Dust must stay in a robot vacuum's bin while the owner carries it to the waste, and air must not leak in at the brim while the fan draws on it. The bin needs a closure that opens by finger.

Datum: brim plane z = 0, body centre, y forward.

- Brim outline: a D, x ±80, front at y 6, rear arc of radius 96.5, corners R8. The bin's wall is 1.1 mm thick.
- Outside each side wall is a ledge at y -32 to -24. It stands out to x ±80.7, and its underside is at z -7.5.
- Finger room beside the bin: radius 18 about (±80, -18), down to z -16.
- The machine's cover lies at z 1.2.
- The filter's holder inside reaches z -7.3.
- Washed with the bin in warm water.
- 200,000 a year.

PP suits a washable part whose latches flex at every emptying, and one injection moulding can include them. Only 1.2 mm is free above the brim, so the plate is 1.1 mm thick.

A lip plugs the brim with 0.1 mm of play all round. It reaches 2.8 mm down, and its last 0.6 mm slopes inward to find the opening.

Each latch is an arm outside the bin with a barb that hooks 0.5 mm under the ledge, with 0.1 mm of play in height. The arm hangs from a tab that projects 4 mm beyond the bin's side into the finger room. A window through the plate leaves the tab on two narrow strips. Lifting the tab bends them and swings the barb outward. The same window lets a blade of the mould form the top of the barb, so no slide is needed.

The model, in CadQuery:

```python
"""Bin lid. Its lip plugs the brim and two latches hold it; lifting a latch's tab swings the barb out.
The brim plane, z = 0 in the brief, lies at z = BIN_TOP (52.3) here; x and y are the same."""

import math
import cadquery as cq

DRAFT = 1  # degrees
RIB_DRAFT = 0.6  # degrees
BODY_R = 115
SCOOP_FLOOR = 36
BIN_X = 80
BIN_FRONT = 6
BIN_R = 96.5
BIN_TOP = 52.3
BIN_WALL = 1.1
LATCH_Y, LATCH_W, LATCH_Z, LATCH_LEDGE, LATCH_BARB = -28, 6, 44.8, 0.7, 0.5  # of the bin's lid
LID_PLAY = 0.1  # round the lid's sealing lip


def slope(degrees):
    return math.tan(math.radians(degrees))


def oblong(x0, x1, y0, y1, radius=0):
    sketch = cq.Sketch().push([((x0 + x1) / 2, (y0 + y1) / 2)]).rect(x1 - x0, y1 - y0).reset()
    return sketch.vertices().fillet(radius).reset() if radius else sketch


def drafted(sketch, z0, z1, draft=DRAFT):
    """A sketch at height z0, extruded to z1 and narrowing on the way by its draft."""
    solid = cq.Workplane("XY").placeSketch(sketch).extrude(abs(z1 - z0), taper=draft)
    return (solid if z1 > z0 else solid.mirror("XY")).translate((0, 0, z0))


def bin_plan(grow=0):
    """The bin from above: a D with rounded corners."""
    x, front, r = BIN_X + grow, BIN_FRONT + grow, BIN_R + grow
    y = -math.sqrt(r**2 - x**2)
    return (
        cq.Sketch()
        .arc((-x, y), (0, -r), (x, y))
        .segment((x, front))
        .segment((-x, front))
        .close()
        .assemble()
        .vertices()
        .fillet(8 + grow)
        .reset()
    )


def latch_window():
    """Above the barb of the lid's right latch."""
    return drafted(
        oblong(BIN_X - 0.45, BIN_X + LATCH_LEDGE + 0.2, LATCH_Y - LATCH_W / 2 - 0.1, LATCH_Y + LATCH_W / 2 + 0.1),
        BIN_TOP + BIN_WALL,
        LATCH_Z - 0.1,
        RIB_DRAFT,
    )


lip, inner, tip = -BIN_WALL - LID_PLAY, BIN_X + LATCH_LEDGE + 0.1, BIN_X + LATCH_LEDGE - LATCH_BARB

arm = (
    cq.Workplane("XZ", origin=(0, LATCH_Y, 0))
    .polyline([
        (tip, BIN_TOP),
        (inner + 1.2, BIN_TOP),
        (inner + 1, LATCH_Z - 2.2),
        (inner + 0.2, LATCH_Z - 2.2),
        (tip, LATCH_Z - 0.5),
    ])
    .close()
    .extrude(LATCH_W, both=True)
    .intersect(drafted(oblong(0, BODY_R, LATCH_Y - LATCH_W / 2, LATCH_Y + LATCH_W / 2), BIN_TOP, SCOOP_FLOOR, RIB_DRAFT))
)
latches = (
    drafted(
        oblong(BIN_X - 3, BIN_X + 4, LATCH_Y - LATCH_W / 2 - 2, LATCH_Y + LATCH_W / 2 + 2, 1.5),
        BIN_TOP,
        BIN_TOP + BIN_WALL,
        0,
    )
    .union(arm)
    .mirror("YZ", union=True)
)

lid = (
    drafted(bin_plan(), BIN_TOP, BIN_TOP + BIN_WALL, 0)
    .union(drafted(bin_plan(lip), BIN_TOP, BIN_TOP - 2.2))
    .union(drafted(bin_plan(lip - 2.2 * slope(DRAFT)), BIN_TOP - 2.2, BIN_TOP - 2.8, 25))
    .cut(drafted(bin_plan(lip - BIN_WALL), BIN_TOP - 2.8, BIN_TOP))
    .union(latches)
    .cut(latch_window())
    .cut(latch_window().mirror("YZ"))
)

result = lid
```
